- Closes the gap between the palm and the moving thumb of a prosthetic hand, and keeps dirt and clothing out of the mechanism.
- Datum: the thumb's swing axis, which runs along the palm. The thumb also bends about a cross pivot 8 mm outside that axis.
- Palm: a curved nylon cover with a window of 30.6 x 25.6 mm round the axis, and a rounded shoulder of 12.2 mm at its wrist end.
- Thumb: an oval of about 19.5 x 18.4 mm, measured on the slant where this part ends, centred 21 mm forward of that pivot along the axis and 22 mm out from the axis. It can have a shallow groove there.
- Motion: 68 degrees of swing, set by hand, and 40 degrees of powered bending. The part should add little resistance to either.
- A motor cable passes inside, with slack.
- The thumb end must come off and go back on without tools, to reach an adjusting screw.
- 200 a year, in daily wear.

Two motions at once, one a twist and one a bend, call for spare length rather than stretch. The part is a bellows of soft rubber, about 40 Shore A, with a wall of 0.9 mm. It is pressed round a mandrel between two mould halves and stripped off, which soft rubber allows despite the folds.

Three folds run round the heel of the thumb. In the crotch, where lifting the thumb opens the gap most, they merge into one deep fold that pays out. With the thumb wide open and swung right across, the wall beside the crotch, toward the back of the hand, is still short: it has some 30 mm of length for a span of 36 mm, and stretches by nearly a fifth. So thin a wall pulls with only about 2 N, but it pulls on the cuff, so the first samples must show that the bead stays in its groove there.

The foot surrounds the window and is trimmed to the palm's curve and its shoulder, so it can be bonded all round. The other end is a slanted cuff with an inner bead about 1.6 mm wide, for a groove 0.4 mm deep in the thumb. The bead is moulded about 5 % small and grips by its own stretch, so a fitter lifts it off by hand and rolls it back.

The model, in CadQuery:

```python
"""Gaiter. Soft rubber, 40 Shore A. Its foot is bonded to the palm; its cuff's bead is lifted out of its groove to set the thumb."""

import math
import cadquery as cq

Y, Z = cq.Vector(0, 1, 0), cq.Vector(0, 0, 1)
INDEX_PIVOT, PALM_PITCH = (84, -16.2, 2.5), 8
FAN_RADIUS, FAN_STEP = 262, 3.5  # 16 mm between knuckles
KNUCKLE_ROOT = -10
KNUCKLE_PITCH = (FAN_RADIUS + KNUCKLE_ROOT) * math.radians(FAN_STEP)
SWING_AT = (28, -16, -15.5)
SWING_ANGLE = 140
THUMB_PIVOT = 8
THUMB_TILT = 4
THUMB_ROWS = [(14, -8.6, 8.6, 3.5, 21.2, 2.4, 2.4, 12), (22, -9.2, 9.2, 3.4, 21.3, 2.4, 2.5, 12), (30, -9, 9, 2.5, 21, 2.5, 2.8, 11.7), (42, -8.4, 8.4, 2.7, 20.5, 2.6, 2.8, 11.5),
              (57, -8.4, 8.4, 2.6, 20, 2.6, 2.8, 11.2), (65, -7.9, 7.9, 3, 17.8, 2.5, 2.7, 10.2), (71, -6.3, 6.3, 4.3, 14.7, 2.2, 2.4, 9.3), (74.5, -4.2, 4.2, 6.6, 12.6, 2.1, 2.2, 9.6),
              (76, -2, 2, 9, 11.5, 2, 2, 10.2)]
GAITER_RINGS = [(-15.4, -9, 20, -9, 15.1, 0, -1, 3.2), (-15.4, -3, 20, -3, 15.1, 0, -1, 3.2), (-15.4, 4, 20, 3.2, 14.8, 0, -0.8, 3), (-14.6, 10, 18.4, 6.2, 13.7, -0.9, -0.4, 2.6),
                (-16, 17, 13.2, 6.8, 12.9, 2, 0, 2.4), (-11.6, 21.6, 11, 8.7, 12.3, -1.4, 0, 2.3), (-5.4, 28.1, 13.2, 10.7, 12.1, 2, 0, 2.3), (1.7, 28, 17.6, 11.2, 11.9, -1.1, 0, 2.3),
                (6.6, 32.6, 21, 11.5, 11.7, 1.6, 0, 2.3), (12, 31.9, 23.4, 11.9, 10.9, 0, 0, 2.4), (16.6, 31.2, 25.5, 12.3, 9.9, 0, 0, 2.45), (21, 31.5, 30, 12.3, 9.9, 0, 0, 2.45)]
GAITER_T, CUFF_BEAD_W, CUFF_GROOVE, CUFF_STRETCH = 0.9, 1.6, 0.4, 0.5  # the bead is moulded 5 % smaller than its groove
HEEL_BOSS_D, HEEL_BOSS_X = 12.2, (-20, -12)  # the palm's shoulder over the swing shaft's head
PALM_ROWS = [(0, -22.5, 22.5, -22.5, 22.5, 2, 2, 0), (4, -22.8, 22.7, -22.6, 22.5, 2, 2, 0), (10, -28, 27, -23, 22.3, 2.3, 2.3, 0), (15, -30, 31, -23, 22, 2.5, 2.6, 0),
             (22, -30, 33.3, -23, 22, 2.6, 2.8, 0), (36, -30, 36, -22.8, 22, 2.6, 3.1, -1), (50, -30, 38, -22.6, 21.8, 2.5, 3.4, -2), (60, -28.7, 39.3, -22.3, 20.6, 2.5, 3.5, -3),
             (67, -27, 39.5, -20.6, 17.5, 2.9, 3.7, -3), (72, -25.6, 39.2, -18.8, 15.4, 3.6, 4.2, -3), (77, -22.8, 38, -18, 13.2, 4.4, 4.6, -3)]
ARCH, VALLEY, THUMB_HOLLOW = 0.045, 2.8, 1.4  # the knuckle end sinks toward the little finger, and dips between the knuckles


def eased(rows, count):
    """Rows at even steps, on curves that pass through the given ones and never overshoot them."""
    steps = [math.hypot(b[0] - a[0], max(abs(v - u) for u, v in zip(a[1:5], b[1:5]))) for a, b in zip(rows, rows[1:])]
    rates = [[(v - u) / h for u, v in zip(a, b)] for a, b, h in zip(rows, rows[1:], steps)]
    slopes = [rates[0], *([2 * p * q / (p + q) if p * q > 0 else 0 for p, q in zip(a, b)] for a, b in zip(rates, rates[1:])), rates[-1]]
    out = []
    for i in range(count):
        s, k = i * sum(steps) / (count - 1), 0
        while k < len(steps) - 1 and s > steps[k]:
            s, k = s - steps[k], k + 1
        t, h = s / steps[k], steps[k]
        out.append([(1 + 2 * t) * (1 - t) ** 2 * a + t * (1 - t) ** 2 * h * p + t * t * (3 - 2 * t) * b + t * t * (t - 1) * h * q
                    for a, b, p, q in zip(rows[k], rows[k + 1], slopes[k], slopes[k + 1])])
    return out


def oval(above, below, count):
    """Points round a unit superellipse, from near its lowest one."""
    for k in range(count):
        c, s = math.cos(a := 2 * math.pi * (k + 0.5) / count - math.pi / 2), math.sin(a)
        n = above if s > 0 else below
        r = (abs(c) ** n + abs(s) ** n) ** (-1 / n)
        yield r * c, r * s


def skin(rings):
    """A smooth solid through closed rings of points, each drawn as two tangent halves."""
    wires = []
    for ring in rings:
        n = len(ring)
        slope = [(ring[(i + 1) % n] - ring[i - 1]) * 0.5 for i in (0, n // 2, 0)]
        wires.append(cq.Wire.assembleEdges([
            cq.Edge.makeSpline([*ring, ring[0]][k * n // 2:(k + 1) * n // 2 + 1], tangents=slope[k:k + 2], parameters=list(range(n // 2 + 1)), scale=False)
            for k in (0, 1)
        ]))
    return cq.Workplane(obj=cq.Solid.makeLoft(wires))


def body(rows, inset=0.0, count=16, around=24, warp=cq.Vector):
    """A smooth solid along x through the rows, with its skin moved in by inset."""
    rows = eased(rows, count)
    rings = []
    for k, row in enumerate(rows):
        a, b = rows[max(k - 1, 0)], rows[min(k + 1, count - 1)]
        y0, y1, z0, z1 = (row[i] + inset * min(math.hypot(1, (b[i] - a[i]) / (b[0] - a[0])), 1.5) * (1 if i % 2 else -1) for i in range(1, 5))
        x, (above, below, mid) = row[0], row[5:]
        rings.append([warp(x, (y0 + y1) / 2 + c * (y1 - y0) / 2, mid + s * (z1 - mid if s > 0 else mid - z0)) for c, s in oval(above, below, around)])
    return skin(rings)


def cuff_groove(play, deep):
    """The slanted ring round the thumb in which the gaiter's bead sits."""
    hx, hz, cx, cz = GAITER_RINGS[-2][:4]
    cuff = cq.Plane(origin=((hx + cx) / 2, 0, (hz + cz) / 2), xDir=(0, 1, 0), normal=(hz - cz, 0, cx - hx))
    thumb = (
        body([(12, *THUMB_ROWS[0][1:]), *THUMB_ROWS[1:4]], deep, count=8)
        .rotate((0, 0, 0), (0, 1, 0), -THUMB_TILT)
        .translate((0, 0, THUMB_PIVOT))
    )
    return cq.Workplane(cuff).workplane(offset=play).rect(28, 28).extrude(-CUFF_BEAD_W - 2 * play).cut(thumb)


def gaiter_form(inset=-GAITER_T / 2):
    rings = []
    for hx, hz, cx, cz, half, fold, y, n in eased(GAITER_RINGS, 44):
        middle, along = cq.Vector((hx + cx) / 2, y, (hz + cz) / 2), cq.Vector((cx - hx) / 2, 0, (cz - hz) / 2)
        rings.append([middle + along * c + Y * (s * (half + fold * min(max(1 - 1.3 * c, 0), 1) ** 2)) for c, s in oval(n, n, 24)])
    onward = [[Z] * 24, *([q - p for p, q in zip(a, b)] for a, b in zip(rings, rings[2:])), [along.cross(Y)] * 24]
    return skin([[p - (ring[i - 23] - ring[i - 1]).cross(ahead[i]).normalized() * inset for i, p in enumerate(ring)] for ring, ahead in zip(rings, onward)])


def gaiter_span():
    """From inside the palm to the slanted cuff."""
    hx, hz, cx, cz = GAITER_RINGS[-2][:4]
    return (
        cq.Workplane("XZ")
        .polyline([(-24, -7.5), (1.5 * cx - hx / 2, -7.5), (1.5 * cx - hx / 2, 1.5 * cz - hz / 2), (1.5 * hx - cx / 2, 1.5 * hz - cz / 2), (-24, 1.5 * hz - cz / 2)])
        .close()
        .extrude(24, both=True)
    )


def gaiter_hollow():
    return gaiter_form(GAITER_T / 2).cut(cuff_groove(0.05, CUFF_GROOVE + CUFF_STRETCH))


def palm_warp(x, y, z):
    """Toward the knuckles the sections lean with the fingers and dip between them; ahead of the thumb the palm is hollowed."""
    lean = min(max((x - 22) / 40, 0), 1)
    lean = lean * lean * (3 - 2 * lean)
    k = (y - INDEX_PIVOT[1]) / KNUCKLE_PITCH
    dip = VALLEY * min(max((x - 55) / 16, 0), 1) ** 2 * math.sin(math.pi * k) ** 2 if z > 0 and 0 < k < 3 else 0
    hollow = THUMB_HOLLOW * math.exp(-((x - 53) / 10) ** 2 - ((y + 24) ** 2 + (z + 17) ** 2) / 70)
    shift = z * math.tan(math.radians(PALM_PITCH)) - (y - 7) * math.tan(math.radians(1.5 * FAN_STEP)) - 1.5
    return cq.Vector(x + lean * shift, y + hollow, z + hollow - dip - lean * ARCH * (y - 7))


def palm_form():
    """The palm, seen from the thumb's swing shaft."""
    return (
        body(PALM_ROWS, count=24, around=56, warp=palm_warp)
        .translate(tuple(-v for v in SWING_AT))
        .rotate((0, 0, 0), (1, 0, 0), -SWING_ANGLE)
    )


def heel_boss():
    return (
        cq.Workplane(cq.Plane(origin=(HEEL_BOSS_X[0], 0, 0), xDir=(0, 0, -1), normal=(1, 0, 0)))
        .circle(HEEL_BOSS_D / 2)
        .extrude(HEEL_BOSS_X[1] - HEEL_BOSS_X[0])
        .faces("<X")
        .edges()
        .fillet(2)
    )


result = (
    gaiter_form()
    .intersect(gaiter_span())
    .cut(gaiter_hollow())
    .cut(palm_form())
    .cut(heel_boss())
)
```
